A cable chain feeds the carriage that runs across a moving gantry. Its lower run needs a bed to lie on.

Measure x from the gantry's middle, positive to the right, and y from the chain's centreline. The chain is 110 wide and 56 high. Its fixed end is screwed down by two M5 screws on the centreline, at x = -54 and -74; from there it lies out as far as x = -1175. Beside it, cables of up to 10 mm run to the left-hand motor, and all cables arrive from the right at about x = 1420.

Four arms carry the bed, at x = ±320 and ±960. Each is 60 wide, with M5 threads at y = ±65. Chain and cables weigh up to 5 kg a metre. The gantry accelerates at 10 m/s² across the chain. 200 a year.

The bed must hold the chain sideways, leave a lane for the other cables and reach well past its outer arms. A channel does all three: 2 mm DC01, laser-cut and bent, 160 wide with 40 mm sides.

Inside it is 156 mm wide, so a centred chain leaves 23 mm each side for a 10 mm cable. The sides are lower than the 56 mm chain but high enough to hold it when the gantry accelerates.

The channel runs from x = -1300 to 1420. The right end stands 430 mm beyond the edge of its last arm. Tray and cables there weigh about 8.7 kg a metre and sag less than 0.1 mm, because the bent sides stiffen the floor. Inner bend radii are 6 mm. All ten holes, eight for the arms and two for the chain, are 5.5 mm and lie in the floor, so they are cut in the flat blank.

CAD program (FreeCAD, mm):

```python
"""X chain tray. Here the chain's centreline lies at y = 505, and the channel's underside at z = 180."""

import FreeCAD as App
import Part
from FreeCAD import Vector

Z = Vector(0, 0, 1)
CLEAR = {3: 3.4, 4: 4.5, 5: 5.5, 6: 6.6, 8: 9, 10: 11, 12: 13, 16: 17.5}


def row(count, pitch, middle=0):
    return [middle + (k - (count - 1) / 2) * pitch for k in range(count)]


def both(size, middle=0):
    return [middle + size, middle - size]


X_CHAIN = dict(w=110, h=56, r=200, pitch=68, fixed=720, moving=780)
CHAIN_SCREWS = [14, 34]  # from a run's end
TRAY_Y, TRAY_Z, TRAY_HALF, TRAY_T, TRAY_SCREWS = 505, 180, 80, 2, both(65)
TRAY_LEFT, TRAY_RIGHT, TRAY_ARM_XS = -1300, 1420, row(4, 640)
TRAY_H = 40
X_LOOP = Vector(-760, TRAY_Y, TRAY_Z + TRAY_T + X_CHAIN["h"] / 2 + X_CHAIN["r"])  # centre of the chain's bend
X_FIXED_SCREWS = [Vector(X_LOOP.x + X_CHAIN["fixed"] - d, TRAY_Y, TRAY_Z) for d in CHAIN_SCREWS]
TRAY_HOLES = [Vector(x, TRAY_Y + y, TRAY_Z) for x in TRAY_ARM_XS for y in TRAY_SCREWS]


def trough(inset, radius):
    """A full-length block, inset at its sides and underside, with its two long lower edges rounded."""
    bottom = TRAY_Z + inset
    block = Part.makeBox(
        TRAY_RIGHT - TRAY_LEFT,
        2 * (TRAY_HALF - inset),
        TRAY_H - inset,
        Vector(TRAY_LEFT, TRAY_Y - TRAY_HALF + inset, bottom),
    )
    edges = [e for e in block.Edges if e.BoundBox.XLength > 1000 and abs(e.CenterOfMass.z - bottom) < 0.01]
    return block.makeFillet(radius, edges)


def holes(points, way, d, depth):
    return [Part.makeCylinder(d / 2, depth, p, way) for p in points]


# the bends' inner radius is three times the sheet's thickness
tray = trough(0, 4 * TRAY_T).cut(trough(TRAY_T, 3 * TRAY_T))
tray = tray.cut(holes(TRAY_HOLES + X_FIXED_SCREWS, Z, CLEAR[5], TRAY_T))

result = tray.removeSplitter()
Part.show(result)
```
